Two of these carry the front bumper of a patrol robot below an upright 8 mm plate. Measure ahead and behind from the plate's rear face, and heights from the floor, in mm.

- Plate: clearance holes for M6 at heights 378 and 412; lower edge at 233.
- Bumper: a 3 mm tab lies level with its underside at height 157, with M6 clearance holes 15 and 28 ahead. The back of its front wall stands 38 ahead, and the bend between tab and wall has an inside radius of 3.
- Two cable clamps, M4, on one side face, 9 behind, at heights 190 and 310. The same piece must serve left and right.
- A housing lies behind: stay within 35 behind and below height 440.
- Load: 530 N pushing backward at height 121, when the bumper is hit at its end.
- Outdoors, hosed down.
- Yearly need: 100.

The push acts 257 mm below the lower plate screw, so the moment there is 530 × 0.257 = 136 N m. The upright is 22 deep and 20 thick. With the 6 mm screw hole taken out of its width, 14 × 22² / 6 = 1,129 mm³ is left, and the stress is 121 MPa. 5052-H32 yields at about 190.

An L in side view, cut by laser from 20 mm plate, needs no bend or weld. The thickness also leaves metal round M6 threads tapped into the edges. The foot runs forward under the plate to meet the bumper's front wall, so a push goes into it by contact. The push acts 16 mm below the foot, so the wall levers on the foot's lower edge and pulls the tab forward with about 530 × 16 / 20 = 424 N. The tab's two M6 screws bear that easily. The foot is 20 high, enough for 15 mm of blind thread.

An inside corner of 6 mm eases the step from foot to upright. The clamp holes go right through, so one piece fits either side.

The part in CadQuery (millimetres):

```python
"""Hanger, drawn on its side: x runs backward, with the plate's rear face at x = -419; y is the height over the floor; z runs across the thickness, from its middle.
So RIGHT is the way up from the floor, and UP looks out of a side face."""

import cadquery as cq

UP = (0, 0, 1)
AHEAD = (-1, 0, 0)
RIGHT = (0, 1, 0)
PITCH = {3: 0.5, 4: 0.7, 5: 0.8, 6: 1.0, 8: 1.25, 12: 1.75}  # ISO metric coarse
TAP_DRILL = {3: 2.5, 4: 3.3, 5: 4.2, 6: 5.0, 8: 6.8, 12: 10.2}
CLIP_SCREW = {4: 10, 8: 12}  # cable clips: from the cable to the screw
HANGER_CLIP_ZS = (190, 310)
DOWN_LEAD_X = -400
APRON_X = -427
APRON_T = 8
HANGER_T = 20
HANGER_SCREW_ZS = (378, 412)
HANGER_FOOT = (137, 157)
BUMPER_X = -460
BUMPER_T = 3
BUMPER_SCREW_XS = (-447, -434)


def plate(points, thickness):
    """A plate about the XY plane; a third value rounds that corner."""
    body = cq.Workplane("XY").polyline([p[:2] for p in points]).close().extrude(thickness / 2, both=True)
    for p in points:
        if len(p) > 2:
            body = body.edges(cq.selectors.NearestToPointSelector((p[0], p[1], 0))).fillet(p[2])
    return body


def drill(body, spots, way, d, depth):
    """Holes into the face that looks that way."""
    for p in spots:
        body = body.cut(cq.Workplane(cq.Plane(origin=p, normal=way)).circle(d / 2).extrude(-depth))
    return body


def tap(body, spots, way, size, depth, run_out=3):
    """Blind tapped holes, drilled so many pitches deeper."""
    body = drill(body, spots, way, size, depth)
    return drill(body, spots, way, TAP_DRILL[size], depth + run_out * PITCH[size])


front, toe, (sole, instep) = APRON_X + APRON_T, BUMPER_X + BUMPER_T, HANGER_FOOT
hanger = plate([(toe, sole), (front + 22, sole, 8), (front + 22, 424, 3), (front, 424), (front, instep, 6), (toe, instep, 4)], HANGER_T)
hanger = tap(hanger, [(front, z, 0) for z in HANGER_SCREW_ZS], AHEAD, 6, 14)
hanger = tap(hanger, [(x, instep, 0) for x in BUMPER_SCREW_XS], RIGHT, 6, 15)
hanger = drill(hanger, [(DOWN_LEAD_X - CLIP_SCREW[4], z, HANGER_T / 2) for z in HANGER_CLIP_ZS], UP, 4, HANGER_T)

result = hanger
```
